Where a drive shaft leaves an axle box of a rail cart, a cover must hold the bearing's outer ring endways against up to 7 kN, keep dust out and let grease in without dismantling. Taking the box's outer face as datum, the ring, 160 mm outside and 140 mm inside, lies 20 mm deep in a 160 mm bore; the 90 mm journal, with a circlip 104 mm over its lugs, ends 10 mm below the face, and from there the shaft is 75 mm and runs in a 75 × 95 × 10 mm lip seal. The face is 206 mm across with four M10 threads on a 184 mm circle, a coupling guard stands 54 mm outside it, and 40 covers are needed each year.

Everything here is round and the number is small, so I turn it from S235 bar and drill it.

A spigot reaches 19.8 mm into the bore. That leaves 0.2 mm before the bearing ring, so the flange seats on the box and the bolts don't squeeze the bearing. The spigot is 159.9 mm outside and 146 mm inside: it meets the ring's face but clears the circlip and the journal's end. At 7 kN each M10 bolt sees under 2 kN.

The flange is 206 × 10 mm, matching the box. An 8 mm boss on it gives depth for the seal, which presses in from outside against a shoulder with an 83 mm bore round the shaft.

An M8 × 1 hole for a grease nipple goes through the boss 57 mm from the centre, between the seal and the boss's edge. It opens into the hollow spigot, so fresh grease enters beside the bearing and passes through it.

CAD program (CadQuery, mm):

```python
"""Open cap."""

import cadquery as cq

M10_HOLE = 11
BOX_FACE = 100  # the cap's seat, measured from the side toward the wheel
BEARING = (90, 160, 40)  # spherical roller bearing 22218
BEARING_Z = 40
BOX_ROOM_D = 146
CAP_SEAL = (75, 95, 10)
CAP_D = 206
CAP_T = 10
CAP_BOSS_D = 150
CAP_BOSS_H = 8
CAP_PCD = 184
CAP_SCREWS = 4
CAP_PLAY = 0.1
NIPPLE_AT, NIPPLE_THREAD = (0, -57), (8, 1, 5.5)  # grease nipple DIN 71412 in each cap: diameter, pitch, length
END_PLAY = 0.2  # between cap and bearing, so that the cap seats on its flange

CAP_SPIGOT = BOX_FACE - BEARING_Z - BEARING[2] - END_PLAY
open_ = True

spigot, top = (BEARING[1] - CAP_PLAY) / 2, CAP_T + CAP_BOSS_H
part = (
    cq.Workplane("XZ")
    .polyline([(0, 0), (BOX_ROOM_D / 2, 0), (BOX_ROOM_D / 2, -CAP_SPIGOT), (spigot - 1, -CAP_SPIGOT), (spigot, 1 - CAP_SPIGOT), (spigot, 0), (CAP_D / 2, 0),
               (CAP_D / 2, CAP_T - 1), (CAP_D / 2 - 1, CAP_T), (CAP_BOSS_D / 2, CAP_T), (CAP_BOSS_D / 2 - CAP_BOSS_H, top), (0, top)])
    .close()
    .revolve(360, (0, 0, 0), (0, 1, 0))
    .copyWorkplane(cq.Workplane("XY", origin=(0, 0, top)))
    .polarArray(CAP_PCD / 2, 45, 360, CAP_SCREWS)
    .hole(M10_HOLE)
    .pushPoints([NIPPLE_AT])
    .hole(NIPPLE_THREAD[0], top)
)
if open_:
    seal = CAP_SEAL[1] / 2
    part = part.cut(
        cq.Workplane("XZ")
        .polyline([(0, 0), (seal - 6, 0), (seal - 6, top - CAP_SEAL[2]), (seal, top - CAP_SEAL[2]), (seal, top - 1), (seal + 1, top), (0, top)])
        .close()
        .revolve(360, (0, 0, 0), (0, 1, 0))
    )

result = part
```
